One link lifts the rear of a helicopter's swashplate and also keeps the plate's lower ring from turning with the rotor. It hinges on a lever 14 mm wide, whose tip is rounded to 4 mm radius about the hinge axis. On each side of the lever sits a brass bush of 4.94 mm diameter, with 6.2 mm of free length beside the lever. Square to the hinge axis, 64.1 mm from it and midway between the bushes, is the centre of the ring's ball. Its bought end fitting stops 15 mm short of that centre and has an M3 stud that projects 7 mm. The servo can push or pull with 93 N at stall; the ring drags sideways with up to 10 N. The link swings 32° each way. Yearly need: 25.

Lifting needs only a rod, but stopping the ring needs a wide base. The sideways 10 N acts 64 mm above the hinge, a moment of 0.64 N m. Two legs astride the lever, 20.2 mm apart at their centres, turn that into 32 N on each bush.

So the link is an A, profiled from 6061 plate to a thickness of 8 mm and anodised. Each leg is 6 mm wide at the hinge, which leaves 0.1 mm to the lever and 0.1 mm to the bush's flange. Both 5 mm bores are reamed in one pass, so they line up.

At the bore each leg keeps (8 − 5) × 6 = 18 mm², so its half of the servo's 93 N and the 32 N from the ring together cause under 5 MPa. Stiffness and bearing width set the size, not strength.

The legs meet in a solid head nearly 12 mm deep, which holds a 9 mm M3 thread for the stud.

The model, in build123d:

```python
"""A-link."""

from collections import namedtuple
from build123d import *

SWASH_Z = 380
PITCH = {2: 0.4, 3: 0.5, 4: 0.7, 5: 0.8, 6: 1}
SWASH_R = 38
PIVOT_D = 5
PIVOT_W = 6
EYE_REACH = 15
CRANK_AT = (13, 316)  # cross shaft
ELEVATOR_LEVER = 28
LEVER_W = 14
X = Vector(1, 0, 0)
Z = Vector(0, 0, 1)
UP = (Align.CENTER, Align.CENTER, Align.MIN)
CUT = Mode.SUBTRACT
A_HINGE = Vector(0, CRANK_AT[0] + ELEVATOR_LEVER, CRANK_AT[1])
A_LINK = (Vector(0, SWASH_R, SWASH_Z) - A_HINGE).length
Bore = namedtuple("Bore", "at along d depth kind")  # kind: drill, ream, tap (through), blind tap or insert


def bore(holes):
    """Holes; under a blind thread the tap drill goes two pitches further."""
    for hole in holes:
        with Locations(Plane(hole.at, z_dir=hole.along)):
            Cylinder(hole.d / 2, hole.depth, align=UP, mode=CUT)
            if hole.kind == "blind tap":
                Cylinder((hole.d - PITCH[hole.d]) / 2, hole.depth + 2 * PITCH[hole.d], align=UP, mode=CUT)


def rounded(points, radius):
    """A polygon with round corners."""
    area = sum(a[0] * b[1] - a[1] * b[0] for a, b in zip(points, [*points[1:], points[0]]))
    with BuildSketch() as outline:
        Polygon(*(points if area > 0 else points[::-1]), align=None)
        fillet(outline.vertices(), radius)
    return outline.sketch


def cross_hole(z, radius, d, kind="drill"):
    return Bore((radius, 0, z), -X, d, 2 * radius, kind)


def stud_hole(length):
    """The thread for the stud of a ball end, in a link of this length."""
    return Bore((0, 0, length - EYE_REACH), -Z, 3, 9, "blind tap")


A_LEG = LEVER_W / 2 + 0.1
A_LINK_HOLES = [cross_hole(0, A_LEG + PIVOT_W, PIVOT_D, "ream"), stud_hole(A_LINK)]

top, out = A_LINK - EYE_REACH, A_LEG + PIVOT_W
with BuildPart() as link:
    with BuildSketch(Plane.XZ):
        Polygon((out, -4.5), (out, 8), (3.5, top), (-3.5, top), (-out, 8), (-out, -4.5), align=None)
        add(rounded([(A_LEG, -10), (A_LEG, 9), (0, top - 2), (-A_LEG, 9), (-A_LEG, -10)], 2.2), mode=CUT)
    extrude(amount=4, both=True)
    bore(A_LINK_HOLES)

result = link.part
```
